The tilting box of a welding positioner hangs in two bearings, one on each side wall. Design one block that houses either bearing.

Datum: the seat's face and the middle of its dowel.

- The seat is 270 × 70 and slopes 30 degrees. It has M20 threads 95 mm to each side of a 25 mm dowel, which stands 20 mm proud, its last 2.5 mm chamfered.
- A shim, 1 mm thick as a rule, lies on the seat. The bearing's axis is then 86 mm above the seat.
- The spherical plain bearing is 90 mm outside, with an outer ring 36 wide and a grease groove round its middle. One side must hold it endways; the other must let it slide.
- From the bearing's middle plane, a shaft collar ends 36 mm inboard and switch dogs sweep past 47 mm outboard.
- The bearing load is up to 46 kN in any direction. Hitting the end stop gives 96 kN along the seat.
- It must be greased in place. 120 a year.

One block serves both sides if it has grooves for two circlips: fitted on one side, left out on the other. They are 3.15 wide and 93.5 across, just outside the 36 mm ring.

The end stop's 96 kN runs along the seat, where bolts hold only by friction. The dowel enters the block by 19 mm, of which 16.5 bear. Alone it would press on 25 × 16.5 mm with 233 MPa, a little above where S235 this thick yields, so I count on the bolts' friction to take a share. Its hole is 22 deep, so it can't bottom.

The block is flame-cut from plate, then sole, bore, grooves and dowel hole are machined. A width of 60 clears the collar by 6 mm and the dogs by 17. The hub's 64 mm radius leaves 17 mm of steel outside the grooves. The foot is 240 long and 34 high, with spot faces for the two M20 bolts. A grease port in the flank runs into the bore at the ring's groove.

CAD program (CadQuery, mm):

```python
"""Trunnion block. The origin is on the bearing's axis, in its middle plane: 85 mm above the sole, and 86 above the seat with a 1 mm shim.
x runs along the seat, y square away from it, z along the bearing's axis."""

import cadquery as cq

BLOCK_L, BLOCK_W, BLOCK_R, BLOCK_DROP, BLOCK_FOOT = 240, 60, 64, 85, 34
BLOCK_BOLT_U, BLOCK_SPOT_D, BLOCK_SPOT = 95, 40, 2
DOWEL_D = 25
DOWEL_HOLE = 22
TRUNNION_BEARING = (60, 90, 44, 36, 80)
BLOCK_BORE = TRUNNION_BEARING[1]
CIRCLIP_GROOVE_D = 93.5
CIRCLIP_SLOT = 3.15
NIPPLE_V, NIPPLE_THREAD = -12, 9
CLEAR = {5: 5.5, 6: 6.6, 8: 9, 10: 11, 12: 13.5, 16: 17.5, 20: 22}
LEAD_IN = 1

BLOCK_BOLTS = [(side * BLOCK_BOLT_U, 0) for side in (-1, 1)]
BLOCK_SOLE = cq.Plane((0, -BLOCK_DROP, 0), (1, 0, 0), (0, -1, 0))
BLOCK_SHOULDER = cq.Plane((0, BLOCK_FOOT - BLOCK_DROP, 0), (1, 0, 0), (0, 1, 0))
BLOCK_FLANK = cq.Plane((BLOCK_R, NIPPLE_V, 0), (0, 1, 0), (1, 0, 0))
CIRCLIP_Z = (TRUNNION_BEARING[3] + CIRCLIP_SLOT) / 2  # the middle of each groove


def block_outline():
    shoulder = BLOCK_FOOT - BLOCK_DROP
    return (
        cq.Workplane("XY")
        .moveTo(-BLOCK_L / 2, -BLOCK_DROP)
        .lineTo(BLOCK_L / 2, -BLOCK_DROP)
        .lineTo(BLOCK_L / 2, shoulder)
        .lineTo(BLOCK_R, shoulder)
        .lineTo(BLOCK_R, 0)
        .threePointArc((0, BLOCK_R), (-BLOCK_R, 0))
        .lineTo(-BLOCK_R, shoulder)
        .lineTo(-BLOCK_L / 2, shoulder)
        .close()
    )


def make_trunnion_block():
    shoulder = BLOCK_FOOT - BLOCK_DROP
    inner_corners = cq.selectors.BoxSelector(
        (-BLOCK_R - 1, shoulder - 1, -1), (BLOCK_R + 1, shoulder + 1, 1)
    )
    block = block_outline().extrude(BLOCK_W / 2, both=True)
    block = block.edges("|Z").edges(inner_corners).fillet(8)

    # the bore, with a chamfer at each mouth
    bore = cq.Workplane("XY").circle(BLOCK_BORE / 2).extrude(BLOCK_W / 2, both=True)
    block = block.cut(bore)
    block = (
        block.edges("%CIRCLE")
        .filter(lambda e: abs(e.radius() - BLOCK_BORE / 2) < 0.1)
        .chamfer(LEAD_IN)
    )
    for z in (CIRCLIP_Z, -CIRCLIP_Z):
        groove = (
            cq.Workplane("XY", origin=(0, 0, z))
            .circle(CIRCLIP_GROOVE_D / 2)
            .extrude(CIRCLIP_SLOT / 2, both=True)
        )
        block = block.cut(groove)

    return (
        block.copyWorkplane(cq.Workplane(BLOCK_SHOULDER))
        .pushPoints(BLOCK_BOLTS)
        .cboreHole(CLEAR[20], BLOCK_SPOT_D, BLOCK_SPOT)
        .copyWorkplane(cq.Workplane(BLOCK_SOLE))
        .pushPoints([(0, 0)])
        .hole(DOWEL_D, DOWEL_HOLE)
        .copyWorkplane(cq.Workplane(BLOCK_FLANK))
        .pushPoints([(0, 0)])
        .cboreHole(9, 10, NIPPLE_THREAD, BLOCK_R)  # M10 x 1
    )


result = make_trunnion_block()
```
